This is the upper half of a sterile disposable filter unit. It holds a 100 ml sample, with marks at 50 and 100 ml, and is parted from its base by hand so that the membrane can be taken out.

Heights are above the base's flange, 64 mm across. A round rim of 53 mm diameter rises from it to 3.5 mm, then slopes in to 49.4 mm at 5.1 mm. At its foot is a groove, 52.2 mm in diameter and 2 mm high. The membrane's upper face is at 4.65 mm, and only its ring from 37.6 to 47.4 mm diameter has a hard seat. On two sides, flats 22 mm from the axis leave its edge bare.

A loose cover rests on top. Its locating ring is 61.7 mm across and enters 2.6 mm. The two halves must hold together when lifted, yet part with less than 50 N. 1,000 a year.

Medical PP is springy enough for a snap joint and a sealing lip in one moulding, so no separate gasket has to be sterilised.

A 0.75 mm skirt fits over the 53 mm rim with 0.2 mm of play all round. Three beads, only 15° long each, reach 0.3 mm under the groove's edge. Short arcs keep the parting force down. I estimate 30 to 40 N, to be tested.

The inner lip is 0.5 to 0.6 mm thick and lands at 39.2 to 40 mm diameter, on the hard seat. As moulded its tip is at 4.35 mm, so the membrane pushes it up by 0.3 mm. The skirt ends 0.4 mm above the flange and leaves the lip to take the pull.

The 1 mm wall widens from 59.5 to 61.5 mm for draft. At 48.5 mm high, it leaves 5.8 mm above the 100 ml mark. A collar, 62.1 mm inside, takes the cover with 0.2 mm of play all round.

The model, in build123d:

```python
"""Unit cylinder."""

from build123d import *

MEMBRANE_T = 0.15
LIP_D, LIP_SQUEEZE, SKIRT_PLAY, SKIRT_WALL, SKIRT_GAP = 39.2, 0.3, 0.4, 0.75, 0.4  # the sealing lip, and the skirt that fits over the base's rim
CUP_WALL = 1
UNIT_D = 53
UNIT_WALL = 1.2
UNIT_BASE_H = 18
UNIT_SEAT_Z = 22.5
UNIT_SNAP_Z, UNIT_BEAD, UNIT_ARC = 20, 0.5, 15
CYLINDER_H = 48.5
CYLINDER_LOW_D = 59.5
CYLINDER_TOP_D = 61.5
CYLINDER_KNEE = 7.5
COLLAR_D = 64.5
COLLAR_H = 4.5
CYLINDER_MARKS = (24.5, 42.7)
CYLINDER_LIP_Z = UNIT_SEAT_Z + MEMBRANE_T - LIP_SQUEEZE - UNIT_BASE_H


def shape(points, plane=Plane.XY):
    """A polygon; a third number rounds that corner."""
    with BuildSketch(plane) as s:
        Polygon(*[p[:2] for p in points], align=None)
        for x, y, r in (p for p in points if len(p) == 3):
            fillet(s.vertices().sort_by_distance((x, y, 0))[0], r)
    return s.sketch


def profile(points):
    """The half section of a round piece, from (diameter, z) points."""
    return shape([(d / 2, *rest) for d, *rest in points], Plane.XZ)


def lip(bore, tip, rise, t):
    """Profile points of the sprung lip that presses the membrane's edge, drawn as moulded: from its root, round the tip and back."""
    return [(bore, tip + rise + t), (LIP_D, tip + t), (LIP_D, tip), (LIP_D + 0.8, tip), (bore - 1.2, tip + rise - 0.2), (bore, tip + rise - 1)]


def beads(bore, edge, height, arc, lead):
    """A snap bead in three arcs, between which the skirt gives. Their ramps bear under the groove's edge and draw the lip down."""
    crest = edge - 0.2
    with BuildPart() as p:
        with PolarLocations(0, 3, -arc / 2):
            add(revolve(profile([(bore + 0.3, crest + 2 * height + 0.3), (bore - 2 * height, crest), (bore + 0.3, crest - lead)]), Axis.Z, arc, mode=Mode.PRIVATE))
    return p.part


def marks(heights, low, high):
    """Volume marks on a wall that runs from low to high, each (diameter, z)."""
    with BuildPart() as p:
        for z in heights:
            d = low[0] + (high[0] - low[0]) * (z - low[1]) / (high[1] - low[1])
            revolve(profile([(d - 0.4, z - 0.6), (d + 0.35, z), (d + 0.35, z + 0.3), (d - 0.4, z + 0.9)]), Axis.Z, 20)
    return p.part


w, h, bore, knee = CUP_WALL, CYLINDER_H, UNIT_D + SKIRT_PLAY, CYLINDER_KNEE
with BuildPart() as p:
    revolve(profile([
        (bore + 0.1, SKIRT_GAP), (bore + 2 * SKIRT_WALL, SKIRT_GAP), (bore + 2 * SKIRT_WALL + 0.1, knee - 2.5), (CYLINDER_LOW_D, knee, 4),
        (CYLINDER_TOP_D, h - COLLAR_H), (COLLAR_D, h - COLLAR_H), (COLLAR_D, h),
        (COLLAR_D - 2 * UNIT_WALL, h), (COLLAR_D - 2 * UNIT_WALL, h - 3.2), (CYLINDER_TOP_D - 2 * w, h - 3.8), (CYLINDER_LOW_D - 2 * w, knee + 0.6, 2.8),
        *lip(bore, CYLINDER_LIP_Z, 1.9, 0.5)]), Axis.Z)
    add([beads(bore, UNIT_SNAP_Z - UNIT_BASE_H, UNIT_BEAD, UNIT_ARC, 1.3), marks(CYLINDER_MARKS, (CYLINDER_LOW_D, knee), (CYLINDER_TOP_D, h - COLLAR_H))])

result = p.part
```
